In a leg joint's drive, a ball screw moves up and down without turning, and a swinging link passes its force to a crank. This part joins screw to link and keeps the screw from turning.

Datum: the link pin's axis, along x; the screw runs along z.

- Guide: hard-anodised aluminium, 30 mm in x by 18 mm in y. Near the lower end its y walls remain only beyond x = ±9.5 mm.
- Stops meet the part 10 mm above and 9 mm below the pin. Above the upper stop the passage is 19 × 18 mm.
- Screw: M8 × 1 stud, 9 mm long, with its shoulder at z = 20 mm.
- Link: 8 mm thick, 16 mm eye, turning on a hardened 7.98 mm pin, 28 mm long, that must stay fixed in this part.
- The link leans up to 49° in y.
- Load: up to 5.4 kN along the screw, with the link 11° off it; at full lean, 3.4 kN along the screw and 3.8 kN sideways.
- 320 a year.

The side load makes this a sliding bearing as much as a joint. I mill it from phosphor bronze, which runs on the hard-anodised guide without separate pads.

The body is 29.9 × 17.9 mm, 0.1 mm under the guide each way. At the lower end only its outer lands bear: about 9.9 × 12 mm in all, so 3.8 kN gives 32 MPa. That is the hardest-worked sliding face.

An 8.4 mm slot takes the 8 mm link and is open along y, so the link can lean. It ends 10 mm above the pin, 2 mm clear of the eye. The pin is pressed into a 7.95 mm bore, with 9.8 mm of it in each cheek. The link pulls 5.5 kN at most, or 35 MPa on the bore.

Above the shoulders the body narrows to 18 mm, so its neck passes the upper stop while the shoulders land on it. The M8 × 1 thread runs through the 10 mm of neck over the slot and takes the whole stud. The stud is tightened to its shoulder and also bonded, because the drive's torque on the screw reverses and could work a bare thread loose.

The part in FreeCAD (millimetres):

```python
"""Crosshead."""

import FreeCAD as App
import Part
from FreeCAD import Vector

PRESS = 0.03
RUN = 0.05
LEAD_IN = 0.5
PIN_UNDER = 0.02
GUIDE_HALF = 15
GUIDE_WIDTH = 18
MILL_R = 3.5
CRANK_HALF = 9
FORK_GAP = 8.4
PIN_D = 8
CROSSHEAD_TOP = 20
CROSSHEAD_SHOULDER = 10
CROSSHEAD_FOOT = 9
STUD_D = 8

x, y = GUIDE_HALF - RUN, GUIDE_WIDTH / 2 - RUN

# Guide block, rounded along x and chamfered around both ends
guide = Part.makeBox(2 * x, 2 * y, CROSSHEAD_FOOT + CROSSHEAD_SHOULDER, Vector(-x, -y, -CROSSHEAD_FOOT))
guide = guide.makeFillet(MILL_R, [e for e in guide.Edges if abs(e.CenterOfMass.x) < 1e-6])
guide = guide.makeChamfer(LEAD_IN, [e for e in guide.Edges if abs(abs(e.CenterOfMass.x) - x) < 1e-6])

# Raised middle, rising from inside the guide block
middle = Part.makeBox(2 * CRANK_HALF, 2 * y, CROSSHEAD_TOP, Vector(-CRANK_HALF, -y, 0))
middle = middle.makeFillet(MILL_R, [
    e for e in middle.Edges
    if abs(e.CenterOfMass.x) < 1e-6 and abs(e.CenterOfMass.z - CROSSHEAD_TOP) < 1e-6
])
head = guide.fuse(middle).removeSplitter()

# Fork gap
head = head.cut(Part.makeBox(FORK_GAP, 2 * y, CROSSHEAD_FOOT + 10, Vector(-FORK_GAP / 2, -y, -CROSSHEAD_FOOT)))

# Pin bore with a lead-in at the mouth
pin_r = (PIN_D - PIN_UNDER - PRESS) / 2
head = head.cut(Part.makeCylinder(pin_r, 2 * x, Vector(-x, 0, 0), Vector(1, 0, 0)))
head = head.cut(Part.makeCone(pin_r - 0.2, pin_r + LEAD_IN, LEAD_IN + 0.2,
                              Vector(x - LEAD_IN - 0.2, 0, 0), Vector(1, 0, 0)))

# Stud hole
head = head.cut(Part.makeCylinder(STUD_D / 2, CROSSHEAD_TOP - 10, Vector(0, 0, 10)))

result = head
Part.show(result)
```
